A twin air valve of 0.42 kg needs a home on the back of a robot's gripper. The gripper has two parallel rails, 40 mm wide, with their middles at y = ±85 mm. Each has a slot along its middle that takes M6 nuts anywhere. x runs along the rails from the gripper's centre.

The valve has two M4 threads at x = −310, y = ±36. A bracket for the supply conduit stands on the rail at y = +85, with M6 screws at x = −290 and −186; the conduit may be tugged hard. Other fittings leave room from x = −430 to −147.

The gripper is swung with up to 32 m/s², and every gram is lost from the payload. Coolant drips on it and fitters handle it. Quantity: 1,000 a year.

The valve's screws lie between the rails, so the part must bridge them. A flat plate does it: 240 mm along the rails, from x = −410 to −170, and 210 mm across, flush with the rails' outer faces.

The load is slight. The valve pulls with 0.42 × 32 = 13 N in the middle of a 130 mm gap, which gives about 1 MPa in 3 mm of aluminium. That thickness is for handling more than for strength.

Five 6.6 mm holes lie over the rails' slots. Two of them are the conduit bracket's own, so its screws go through the plate into the rail, and a tug on the conduit never bends the plate. The other three hold the remaining corners. Two 4.5 mm holes take the valve.

5052 sheet is light and stands coolant. The blank is laser-cut, tumbled so that its edges are safe for hands and hoses, and painted.

CAD program (build123d, mm):

```python
"""Valve plate."""

import math
from build123d import *

CLEARANCE = {3: 3.4, 4: 4.5, 5: 5.5, 6: 6.6, 8: 9, 10: 11, 12: 13.5, 16: 17.5, 20: 24}


def oblong(u0, u1, v0, v1, r):
    """Corners (u, v, radius) of a rounded rectangle."""
    return (u0, v0, r), (u1, v0, r), (u1, v1, r), (u0, v1, r)


BRIDGE_PITCH = 104
BRIDGE_HOLES = ((-BRIDGE_PITCH / 2, 0), (BRIDGE_PITCH / 2, 0))
PROFILE = 40
RAIL_SPACING = 170
CROSS_LENGTH = RAIL_SPACING + PROFILE
PLATE_THICK = 3
VALVE_PLATE = (-410, -170)
VALVE_HOLES = ((-310, -36), (-310, 36))
TOOL_BRIDGE_AT = -238
VALVE_PLATE_HOLES = ((-390, 85), *((TOOL_BRIDGE_AT + u, 85) for u, _ in BRIDGE_HOLES), (-390, -85), (-190, -85))


def outline(corners, inset=0):
    """A closed wire through corners (u, v, radius), drawn in by inset."""
    points = [Vector(u, v) for u, v, _ in corners]
    hand = math.copysign(1, sum(a.cross(b).Z for a, b in zip(points, points[1:] + points[:1])))
    bends = []
    for a, p, b, corner in zip(points[-1:] + points, points, points[1:] + points[:1], corners):
        u, v = (p - a).normalized(), (b - p).normalized()
        turn = math.atan2(u.cross(v).Z, u.dot(v))
        p = p + Vector(-u.Y - v.Y, u.X + v.X) * (hand * inset / (1 + u.dot(v)))
        r = max(corner[2] - inset * math.copysign(1, turn * hand), 0.5) if corner[2] else 0
        reach = r * abs(math.tan(turn / 2))
        bends.append((p - u * reach, p + (v - u).normalized() * (r / math.cos(turn / 2) - r), p + v * reach) if r else (p,))
    edges = []
    for bend, after in zip(bends, bends[1:] + bends[:1]):
        edges += [Edge.make_three_point_arc(*bend)] if len(bend) == 3 else []
        edges.append(Edge.make_line(bend[-1], after[0]))
    return Wire(edges)


def pierced(corners, *patterns):
    """A flat blank: the outline less patterns of round holes (diameter, points)."""
    with BuildSketch() as sketch:
        add(Face(outline(corners)))
        for d, points in patterns:
            with Locations(*points):
                Circle(d / 2, mode=Mode.SUBTRACT)
    return sketch.sketch


span = VALVE_PLATE
rail_holes = VALVE_PLATE_HOLES
unit_holes = VALVE_HOLES

with BuildPart() as plate:
    extrude(pierced(oblong(*span, -CROSS_LENGTH / 2, CROSS_LENGTH / 2, 4), (CLEARANCE[6], rail_holes), (CLEARANCE[4], unit_holes)), PLATE_THICK)

result = plate.part
```
